- This upright wall carries the front spindle bearing of a machine that winds coils of up to 2 t. It also closes that end of the welded headstock.
- Heights count from the headstock's sole. The spindle axis lies at 840 mm, midway between two side walls that stand 554 mm apart.
- A round bearing boss, 200 mm outside, is welded in on that axis, and is bored only afterwards. Four ribs brace it from inside.
- The 20 mm floor, level with the sole, and the 10 mm roof, whose top lies at 1,150 mm, both end against the wall's inner face.
- Load at the bearing: about 15 kN downward. That is 9.81 kN of coil, 125 mm ahead of the bearing with 490 mm between bearings, plus 2.5 kN from the chain. The tailstock adds up to 3 kN along the axis.
- The outside is open to the workshop. Volume: 40 a year.

Stiffness decides this wall, not strength.

- **Strength:** beside the boss (554 - 200) x 20 mm = 7,080 mm² carries the 15 kN, which is 2.1 MPa.
- **Thickness:** the tailstock's 3 kN pushes square to the plate and bows it between the side walls. Stiffness goes with the cube of thickness, so an 8 mm plate would bow about 16 times as far as this 20 mm one.
- **Form:** one S235 plate, 554 x 1,150 mm, laser-cut. It runs the full height and covers the ends of floor and roof, so bearing load goes straight down to the sole within one piece.
- **Hole:** 201 mm, which leaves 0.5 mm round the boss. A hole of 200.2 mm would leave only 0.1 mm. That is too tight for a laser cut in 20 mm plate, where size error and taper can take some 0.3 mm off the diameter, and the boss would not go in. The weld bridges the 0.5 mm gap, and the hole needs no machining, because the bearing seat is bored after welding.
- **Finish:** stress-relieved with the headstock before boring, so that the seat stays true, then painted. The top and bottom edges of the outer face are broken 0.3 mm.

CAD program (CadQuery, mm):

```python
"""Spindle wall.

The origin lies on the spindle axis, in the wall's inner face; Y points up and Z outward, so the headstock's sole is at y = -840.
AXIS_Z, DECK_Z, WAY_Z and HEAD_TOP count from the workshop floor, 160 below the sole.
"""

import cadquery as cq

AXIS_Z = 1000
EDGE_BREAK = 0.3  # on cut edges that a hand meets
BED_W = 570
TAB_T = 25
CHANNEL_H = 100
DECK_T = 10
DECK_Z = TAB_T + CHANNEL_H + DECK_T
WAY_T = 25
WAY_Z = DECK_Z + WAY_T
HEAD_TOP = 1310
WALL_T = 8
PLATE_T = 20
INNER_W = BED_W - 2 * WALL_T
FRONT_BOSS_D = 200
BOSS_GAP = 0.5  # round the boss, so that it goes into the hole as laser-cut; the weld bridges it


def spindle_wall_blank():
    return (
        cq.Workplane("XY", origin=(0, WAY_Z - AXIS_Z, 0))
        .box(INNER_W, HEAD_TOP - WAY_Z, PLATE_T, centered=(True, False, False))
        .faces(">Z")
        .workplane(origin=(0, 0, 0))
        .hole(FRONT_BOSS_D + 2 * BOSS_GAP)
    )


wall = spindle_wall_blank().faces(">Z").edges("|X").chamfer(EDGE_BREAK)

result = wall
```
